Design the tool that makes 22 mm holes in 1.5 mm mild steel (shear strength 350 MPa) in a press worked by arm, where a lower peak force is worth having. The slug is scrap, but the sheet must stay flat. A carrier, 33 mm across, holds the tool: its bore is 16 mm across and 24 mm deep, chamfered 0.5 mm, and a 6 mm spring pin crosses it 12 mm above the lower face. All of the edge must get at least 31 mm below that face, to pass through the die's land. Before the stroke, the carrier's face stands 33.9 mm above the underside of the stripper, and nothing may hang below that underside. The stripper's hole is 23 mm. Holes are marked by centre punch. We order 200 a year.

A flat edge would cut all round at once: π × 22 × 1.5 × 350 = 36 kN. I grind two bevels of 6° that rise from a 4 mm ridge across the face. The ridge leads the outermost edge by 0.95 mm, so the cut spreads over more of the stroke and its peak falls. With the shear on the punch, the slug bends and the sheet stays flat.

A 1.2 mm centre point stands on the ridge and finds the mark. It reaches 31 + 1 + 1.2 = 33.2 mm below the carrier, so it waits 0.7 mm inside the stripper.

The body is turned from O1, hardened and ground. A 25 mm collar bears on the carrier with at most 36,000 / 264 = 136 MPa. The shank, 15.98 × 23 mm, stops short of the bore's floor. Its cross hole is 6.2 mm, so the spring pin carries only the pull of stripping.

The part in FreeCAD (millimetres):

```python
"""Punch 22. The origin lies on its axis, 31 mm below the carrier's lower face; Z points up into the carrier."""

import math
import FreeCAD as App
import Part
from FreeCAD import Vector

SLIP = 0.02  # play of a located fit, off the shaft
UNDERCUT_W, UNDERCUT, ROOT_R = 4, 0.6, 1  # wheel relief at a ground shoulder, and radius of a loaded one
SHANK_D = 16
PUNCH_L, SHANK_L, PUNCH_POINT, PUNCH_BLEND, PUNCH_COLLAR_D, PUNCH_COLLAR_T = 54, 23, 21, 5, 25, 3
CENTRE_POINT, CENTRE_LAND, SHEAR, RIDGE_W = 1.2, 0.6, 1, 4
PUNCH_PIN_D = 6
PUNCH_PIN_Z = 12
PUNCH_PIN_PLAY = 0.2
X = Vector(1, 0, 0)
Y = Vector(0, 1, 0)
Z = Vector(0, 0, 1)


def polar(r, angle):
    return Vector(r * math.cos(math.radians(angle)), 0, r * math.sin(math.radians(angle)))


def half_section(*points):
    """The outline (r, z) of a piece that is turned about Z; a third number rounds that corner."""
    corners = [Vector(point[0], 0, point[1]) for point in points]
    corners.append(corners[0])
    edges = []
    last = corners[0]
    for i in range(1, len(points)):
        corner = corners[i]
        if len(points[i]) == 3:
            radius = points[i][2]
            back = (corners[i - 1] - corner).normalize()
            ahead = (corners[i + 1] - corner).normalize()
            half = back.getAngle(ahead) / 2
            start = corner + back * (radius / math.tan(half))
            middle = corner + (back + ahead).normalize() * (radius / math.sin(half) - radius)
            end = corner + ahead * (radius / math.tan(half))
            edges.append(Part.LineSegment(last, start).toShape())
            edges.append(Part.Arc(start, middle, end).toShape())
            last = end
        else:
            edges.append(Part.LineSegment(last, corner).toShape())
            last = corner
    edges.append(Part.LineSegment(last, corners[0]).toShape())
    return Part.Face(Part.Wire(edges))


def undercut(r, shoulder, way):
    """The relief (r, z) from a shoulder to the ground seat of radius r that lies that way."""
    return [(r - UNDERCUT, shoulder, ROOT_R / 2), (r - UNDERCUT, shoulder + way * (UNDERCUT_W - 1), ROOT_R / 2), (r, shoulder + way * UNDERCUT_W)]


def drill(shape, at, along, d, depth):
    return shape.cut(Part.makeCylinder(d / 2, depth, at, along))


COLLAR_TOP = PUNCH_L - SHANK_L


def punch_face(d):
    """The cutting face (r, z), from the centre point that finds the mark on the sheet; the large punches stand lower by their shear."""
    z = -SHEAR if d >= SHANK_D else 0
    return [(0, z - CENTRE_POINT), (CENTRE_LAND / 2, z - CENTRE_POINT), (CENTRE_LAND / 2 + CENTRE_POINT, z), (d / 2, z)]


def shear_angle(d):
    return math.floor(math.degrees(math.atan(2 * SHEAR / (d - RIDGE_W))))


def punch_blank(d):
    shank, collar = (SHANK_D - SLIP) / 2, PUNCH_COLLAR_D / 2
    point = [(d / 2, PUNCH_POINT, PUNCH_BLEND), (collar, COLLAR_TOP - PUNCH_COLLAR_T)] if d != PUNCH_COLLAR_D else []
    section = half_section(*punch_face(d), *point, (collar, COLLAR_TOP), *undercut(shank, COLLAR_TOP, 1),
                           (shank, PUNCH_L - 1), (shank - 1, PUNCH_L), (0, PUNCH_L))
    return section.revolve(Vector(0, 0, 0), Z, 360)


d = 22

tool = punch_blank(d)
tool = drill(tool, Vector(0, -SHANK_D / 2, COLLAR_TOP + PUNCH_PIN_Z), Y, PUNCH_PIN_D + PUNCH_PIN_PLAY, SHANK_D)
if d >= SHANK_D:
    # two bevels rise from a ridge, so that a long edge cuts by degrees
    ridge, slope = Vector(RIDGE_W / 2, 0, -SHEAR), polar(d, shear_angle(d))
    profile = Part.Face(Part.makePolygon([ridge, ridge + X * slope.x - Z * SHEAR, ridge + slope, ridge]))
    profile.translate(Y * -d)
    bevel = profile.extrude(Y * (2 * d))
    tool = tool.cut(bevel).cut(bevel.mirror(Vector(0, 0, 0), X))

result = tool
Part.show(result)
```
